Design the front half of the head of a 350 mm toy robot, 100,000 a year, glossy and in full view, which shares a 50 N push on the crown with the back half. From the neck's seat on the joint plane between the halves: the torso holds the neck in an opening 13.3 mm wide and 18.3 deep in a 1.6 mm wall; the back half's screw sockets, 5.65 across, have their floors 14 ahead of the plane at height 25.5 and 8 ahead at 53.5, and 2.6 mm thread-forming screws reach 8.2 past these floors; ear discs with 5 mm pegs sit 35 to either side at height 35.5; and a smoked visor covers the face from height 24 up, with 3 mm pegs 11 to either side at 33.5. An infrared receiver of 6 x 7 x 4 mm, with a 3.8 mm dome, sits at height 39.5 with its face 26 ahead of the plane, must see 62° to every side, and sends three wires down the neck.

The receiver's view settles this piece. A flat hole through the wall would narrow it, so the wall dishes in behind the visor: from about 4.7 mm at the dome the opening flares at 62° to every side. Behind it a framed pocket, 0.15 mm over the receiver's size, holds it for gluing.

The shell is moulded ABS, 1.6 mm thick, and everything opens along one direction. The neck is a T, 13 mm wide with a 20 mm flange 1.9 below the head, so the torso's 1.6 mm wall lies in it with 0.15 play on each side. Its hollow passes the wires.

Two 5.4 mm bosses reach back into the other half's sockets and so locate the halves as well as take the screws. The ear pegs' holes are half-rounds on the seam, which need no side core. The visor's two holes, the chin's two slots and its round hole run straight through. Chin and jaw panels stand 1.2 and 0.6 mm proud.

The model, in build123d:

```python
"""Head front, drawn on the joint plane (z = 0): z points ahead, and y is the height over the ground, with the neck's seat at y = 277.5."""

import math
from functools import cache
from build123d import *

WALL = 1.6
RELIEF = 1.2  # height of a raised panel
DRAFT = 0.6
PLAY = 0.15
TALL = 60  # taller than any half shell
FRONT, BACK = 0, 1
PILOT = 2.0
SCREW_HOLE = 2.8
BOSS_D = 5.4
WELL_D = 5.6
WELL_FLOOR = 1.8
PEG_D = 3  # pegs of the trim plates
LEAD = 0.4  # lead-in of a bore or socket
HEIGHT = 350
HEAD = [(275, -9, 9, 32, 10, 0.62), (283, -17, 17, 33, 15, 0.58), (294, -23, 23, 32.5, 21, 0.56), (308, -26, 26, 31, 25, 0.56), (320, -26.5, 26.5, 29.5, 26, 0.57), (HEIGHT + 1, -26, 26, 28, 26, 0.57)]
HEAD_DOME, NECK_Z = 29, 277.5
EAR_Z, EAR_R, EAR_X, EAR_THICK, EAR_STALK, EAR_PEG = 313, 11.5, 35, 6, 8, 5
VISOR_PEGS = [(-11, 311), (11, 311)]
CHIN, CHIN_SLOTS, CHIN_HOLE = [(-6, 279.5, 1), (6, 279.5, 1), (8.5, 295, 1), (-8.5, 295, 1)], (288, 291.5), 283.5
JAW = [(9.8, 283, 1), (14, 285.5, 2), (22, 302, 1), (10.8, 298.5, 1)]
RECEIVER_Z, RECEIVER_SEAT, RECEIVER_VIEW = 317, 26, 62  # it lies in a dish behind the visor, and sees so many degrees to every side
RECEIVER = (6, 7, 4)
HEAD_SCREWS = [(0, 331, 8), (0, 303, 14)]  # x, y, height of the boss's end over the parting
HEAD_NECK = (6.5, 9)  # half width and half depth


def tan(degrees):
    return math.tan(math.radians(degrees))


def rect(x0, x1, y0, y1, r=0):
    return [(x0, y0, r), (x1, y0, r), (x1, y1, r), (x0, y1, r)]


def other_side(corners):
    return [(-c[0], *c[1:]) for c in reversed(corners)]


def symmetric(corners):
    """A whole outline from its right half."""
    return [*corners, *other_side([c for c in corners if c[0]])]


def outline(corners, z=0, inset=0):
    """A closed wire of lines and corner arcs, moved in by inset."""
    points = [Vector(c[0], c[1], z) for c in corners]
    turn = math.copysign(1, sum(p.cross(q).Z for p, q in zip(points, points[1:] + points[:1])))
    bends = []
    for before, p, after, corner in zip(points[-1:] + points, points, points[1:] + points[:1], corners):
        a, b = (p - before).normalized(), (after - p).normalized()
        p += Vector(-a.Y - b.Y, a.X + b.X) * (turn * inset / (1 + a.dot(b)))
        if len(corner) > 2 and corner[2]:
            r, half = max(corner[2] - inset * math.copysign(1, a.cross(b).Z * turn), 0.2), math.acos(a.dot(b)) / 2
            bends.append((p - a * r * math.tan(half), p + (b - a).normalized() * r * (1 / math.cos(half) - 1), p + b * r * math.tan(half)))
        else:
            bends.append((p,))
    edges = []
    for bend, following in zip(bends, bends[1:] + bends[:1]):
        edges += [Edge.make_three_point_arc(*bend)] if len(bend) > 1 else []
        edges.append(Edge.make_line(bend[-1], following[0]))
    return Wire(edges)


def prism(corners, z0, z1, draft=DRAFT, inset=0):
    """An outline at z0 that narrows toward z1; a negative draft widens it."""
    if not draft:
        return Solid.extrude(Face(outline(corners, z0, inset)), (0, 0, z1 - z0))
    return Solid.make_loft([outline(corners, z0, inset), outline(corners, z1, inset + abs(z1 - z0) * tan(draft))], ruled=True)


def peg(x, y, d, z0, z1, draft=DRAFT):
    """A round post, d across at z0, that narrows toward z1."""
    base, h = Plane((x, y, z0), x_dir=(0.8, 0.6, 0), z_dir=(0, 0, z1 - z0)), abs(z1 - z0)
    return Solid.make_cone(d / 2, d / 2 - h * tan(draft), h, base) if draft else Solid.make_cylinder(d / 2, h, base)


def lead_in(x, y, d, z, way=1, size=LEAD):
    """The chamfer at the mouth of a bore that runs from z along way."""
    return peg(x, y, d + 2 * size + 0.2, z - 0.1 * way, z + (size + 0.1) * way, 45)


def tube(x, y, d, bore, z0, grip=0):
    """A hollow post with its free end at z0; its tapered bore has its size grip further in."""
    return peg(x, y, d, z0, TALL, -DRAFT).cut(peg(x, y, bore + 2 * (grip + 1) * tan(DRAFT), z0 - 1, TALL + 1), lead_in(x, y, bore, z0))


def gap(x0, x1, y0, y1, depth, r=0):
    """A notch that opens to the parting."""
    return prism(rect(x0, x1, y0, y1, r), -1, depth)


def rod(start, end, d):
    way = Vector(end) - Vector(start)
    return Solid.make_cylinder(d / 2, way.length, Plane(start, x_dir=(0, 0, -1), z_dir=way))


def across(profile, y, whole):
    """A profile (x, radius) turned about a line along x: the half above the parting, or all of it."""
    axis, face = Axis((0, y, 0), (1, 0, 0)), Face(outline([(c[0], y + c[1], *c[2:]) for c in profile]))
    return Solid.revolve(face.rotate(axis, -90), 360, axis) if whole else Solid.revolve(face, 180, axis)


def twin(shape):
    return shape.mirror(Plane.YZ)


def pair(*shapes):
    return [*shapes, *map(twin, shapes)]


def joined(*shapes):
    return shapes[0].fuse(*shapes[1:]) if shapes[1:] else shapes[0]


def common(a, b):
    return Compound(a.intersect(b).solids())


def section(along, place, a0, a1, height, full0, full1, crown, foot, lean):
    """Half a cross-section, from a1 over the crown to a0. Fullness 0.55 is an ellipse, 1 nearly square."""
    rise = height - foot
    lean = min(lean * rise, 0.2 * (a1 - a0))
    net = [(a1, foot), (a1 - lean * full1, foot + rise * full1), (crown + (a1 - lean - crown) * full1, height),
           (crown + (a0 + lean - crown) * full0, height), (a0 + lean * full0, foot + rise * full0), (a0, foot)]
    net = [(place, a, z) if along == "x" else (a, place, z) for a, z in net]
    return Wire([Edge.make_bspline(net, [0, 0, 0, 0, 1, 1, 2, 2, 2, 2], 3), Edge.make_line(net[-1], net[0])])


def domed(row, depth):
    """Rows that close an end over depth."""
    place, a0, a1, height, full0, full1, crown = row
    return [(place + depth * (1 - math.sqrt(1 - f * f)), crown + (a0 - crown) * f, crown + (a1 - crown) * f, height * f, full0, full1, crown)
            for f in (0.07, 0.2, 0.3, 0.4, 0.5, 0.6, 0.7, 0.8, 0.87, 0.93, 0.97, 0.99, 1)]


def even(rows, count):
    """Rows at even steps, on curves that pass through the given ones and never overshoot them."""
    steps = [math.hypot(b[0] - a[0], max(abs(v - u) for u, v in zip(a[1:4], b[1:4]))) for a, b in zip(rows, rows[1:])]
    rates = [[(v - u) / h for u, v in zip(a, b)] for a, b, h in zip(rows, rows[1:], steps)]
    slopes = [rates[0], *([2 * p * q / (p + q) if p * q > 0 else 0 for p, q in zip(a, b)] for a, b in zip(rates, rates[1:])), rates[-1]]
    out = []
    for i in range(count):
        s, k = i * sum(steps) / (count - 1), 0
        while k < len(steps) - 1 and s > steps[k]:
            s, k = s - steps[k], k + 1
        t, h = s / steps[k], steps[k]
        out.append([(1 + 2 * t) * (1 - t) ** 2 * a + t * (1 - t) ** 2 * h * p + t * t * (3 - 2 * t) * b + t * t * (t - 1) * h * q
                    for a, b, p, q in zip(rows[k], rows[k + 1], slopes[k], slopes[k + 1])])
    return out


def body(rows, half, inset=0, start=0, end=0, along="y", count=18):
    """One half of a sculpted body, moved in by inset; start and end are the depths of its domes. An inset body reaches 1 past the parting."""
    rows = [(*r[:3], r[3 + half], *(r[5] if isinstance(r[5], tuple) else (r[5], r[5])), r[6] if r[6:] else (r[1] + r[2]) / 2) for r in rows]
    rows = (domed(rows[0], start) if start else rows[:1]) + rows[1:-1] + (domed(rows[-1], -end)[::-1] if end else rows[-1:])
    rows, sections = even(rows, count), []
    for k, (place, a0, a1, height, *shape) in enumerate(rows):
        before, after = rows[max(k - 1, 0)], rows[min(k + 1, count - 1)]
        rates = [(after[i] - before[i]) / (after[0] - before[0]) * way for i, way in ((1, -1), (2, 1), (3, 1))]
        in_start, in_end = start and place < rows[0][0] + start, end and place > rows[-1][0] - end
        slide = sum(rates) / 3 / math.hypot(1, sum(rates) / 3) if in_start or in_end else 0  # in a dome the wall is measured along the body too
        d0, d1, dz = (inset * (math.hypot(1, rate) - slide * rate if not slide else min(math.hypot(1, rate) - slide * rate, 1.1)) for rate in rates)
        lean = tan(1.2) * min(math.hypot(1, max(map(abs, rates[:2]))), 4)
        sections.append(section(along, place + inset * slide, a0 + d0, a1 - d1, height - dz, *shape, -(abs(inset) > PLAY), lean))
    return Solid.make_loft(sections)


def below(z=0):
    return Solid.make_box(900, 900, TALL, Plane((-450, -450, z - TALL)))


@cache
def inside(skin, *which):
    """All that lies within the middle of a half shell's wall or below its parting: ribs and bosses end there."""
    return skin(*which, WALL / 2) + below()


def raised(surface, *outlines):
    """Panels that stand out as far as the given surface."""
    return common(surface, joined(*(prism(corners, 0, TALL) for corners in outlines)))


def bosses(screws):
    return [tube(x, y, BOSS_D, PILOT, level, 3) for x, y, level in screws]


def well_bores(screws):
    return [peg(x, y, WELL_D, WELL_FLOOR - level, TALL + 5, -DRAFT) + peg(x, y, SCREW_HOLE, -level - 0.5, WELL_FLOOR - level + 1, 0) for x, y, level in screws]


def peg_holes(pegs, z0):
    return [peg(x, y, PEG_D + 0.1, z0, TALL, 0) for x, y in pegs]


def neck(size):
    """A T-shaped neck under an end face at y = 0; the next link's halves close round it."""
    (wide, deep), under = size, WALL + 2 * PLAY
    return prism(symmetric([(wide, 1), (wide, -under), (wide + 3.5, -under), (wide + 3.5, -under - 2.4)]), 0, deep)


def neck_bore(size):
    return gap(WALL - size[0], size[0] - WALL, -5.5, 3.5, size[1] - WALL)


@cache
def head_body(half, t):
    return body(HEAD, half, t, end=HEAD_DOME, count=20)


@cache
def head_skin(half, t):
    back = EAR_X - EAR_THICK + t
    ear = across([(15, 0), (EAR_X + 0.3 - t, 0), (EAR_X + 0.3 - t, EAR_R - t, 2 - t), (back + 0.3, EAR_R - t), (back - 0.3, EAR_STALK - t), (15, EAR_STALK + 0.5 - t)], EAR_Z, t)
    return common(joined(head_body(half, t), *pair(ear)), prism(rect(-EAR_X, EAR_X, NECK_Z, HEIGHT + 9), -2, TALL, inset=t))


HEAD_ON = Pos(0, NECK_Z)


def head_openings(half):
    notches = [neck_bore(HEAD_NECK).moved(HEAD_ON), *pair(rod((EAR_X - 3, EAR_Z, 0), (EAR_X + 1, EAR_Z, 0), EAR_PEG + 0.1))]
    if half == BACK:
        return well_bores(HEAD_SCREWS), notches
    vents = [prism(rect(-3.5, 3.5, y - 0.7, y + 0.7, 0.5), 25, TALL, -DRAFT) for y in CHIN_SLOTS]
    light = peg(0, RECEIVER_Z, 4.6, RECEIVER_SEAT - 1, RECEIVER_SEAT + 2, -3) + peg(0, RECEIVER_Z, 4.4, RECEIVER_SEAT + 0.7, RECEIVER_SEAT + 6, -RECEIVER_VIEW)
    return [*peg_holes(VISOR_PEGS, 20), *vents, peg(0, CHIN_HOLE, 2.4, 25, TALL, -DRAFT), light], notches


wide, high, deep = RECEIVER
with BuildPart() as shell:
    add(head_skin(FRONT, 0))
    add([raised(head_body(FRONT, -RELIEF), CHIN), raised(head_body(FRONT, -RELIEF / 2), JAW, other_side(JAW))])
    add(head_skin(FRONT, WALL), mode=Mode.SUBTRACT)
    frame = prism(rect(-wide / 2 - 1.4, wide / 2 + 1.4, RECEIVER_Z - high / 2 - 1.4, RECEIVER_Z + high / 2 + 1.4, 1), RECEIVER_SEAT - 2.8, TALL, -DRAFT)
    dish = peg(0, RECEIVER_Z, 4.4, RECEIVER_SEAT - 1, RECEIVER_SEAT + 4, -RECEIVER_VIEW)
    add(common(joined(frame, dish, *bosses(HEAD_SCREWS)), inside(head_skin, FRONT)))
    with Locations((0, RECEIVER_Z, RECEIVER_SEAT - deep / 2)):
        Box(wide + 0.15, high + 0.15, deep, mode=Mode.SUBTRACT)  # the infrared receiver's pocket
    add(neck(HEAD_NECK).moved(HEAD_ON))
    add(sum(head_openings(FRONT), []), mode=Mode.SUBTRACT)

result = shell.part
```
